Each solar module in a tracking array, 992 x 1,644 mm, lies on two rails along its length. From the module's middle, the rails cross two supporting beams at ±385 mm. Clamps with M8 threads grip the module's rear flange at ±793 mm, and their screws, M8 x 12 with 13 mm heads, can only be put in from behind. The module must not be drilled. In a 20 m/s wind from behind it pulls on its four clamps with 480 N. The rails stay outdoors for years; 120 are made annually.

Each clamp pulls on the rail with 120 N, 408 mm beyond the beam, so the rail bends with 49 N m. Square S355 tube of 25.4 x 2 mm, with a section modulus of 1,270 mm³, sees 39 MPa. It also gives the module a flat seat and welds easily to the beams.

The rail is sawn to 1,644 mm, the module's own length, so that it supports the frame at both ends.

A 12 mm screw cannot reach through a 25.4 mm tube. At each clamp the rear wall therefore has a 14 mm hole, which lets the 13 mm head pass. The front wall has a 9 mm hole, and the head bears on it from inside. That leaves 10 mm of screw for the clamp and does not crush the tube. The holes lie 29 mm from the ends, where there is almost no bending.

The model, in CadQuery:

```python
"""Module rail, along z from one end: the module's middle is at z = 822, and the module lies on the +x face."""

import cadquery as cq

SIDES = (-1, 1)
CLEAR_M8 = 9
MODULE_L = 1644
RAIL_W, RAIL_H, RAIL_WALL = 25.4, 25.4, 2  # rectangular tube, with corners of 1.5 walls
MODULE_BOLT_Y = 793
HEAD_WAY = 14  # the screw's head passes the rail's rear wall and bears on the front one

bore = (
    cq.Workplane("XY")
    .rect(RAIL_W - 2 * RAIL_WALL, RAIL_H - 2 * RAIL_WALL)
    .extrude(MODULE_L)
    .edges("|Z")
    .fillet(0.5 * RAIL_WALL)
)

rear = cq.Workplane("YZ", origin=(-RAIL_W / 2, 0, MODULE_L / 2))
bolts = [(0, s * MODULE_BOLT_Y) for s in SIDES]

result = (
    cq.Workplane("XY")
    .rect(RAIL_W, RAIL_H)
    .extrude(MODULE_L)
    .edges("|Z")
    .fillet(1.5 * RAIL_WALL)
    .cut(bore)
    .cut(rear.pushPoints(bolts).circle(CLEAR_M8 / 2).extrude(RAIL_W))
    .cut(rear.pushPoints(bolts).circle(HEAD_WAY / 2).extrude(RAIL_WALL))
)
```
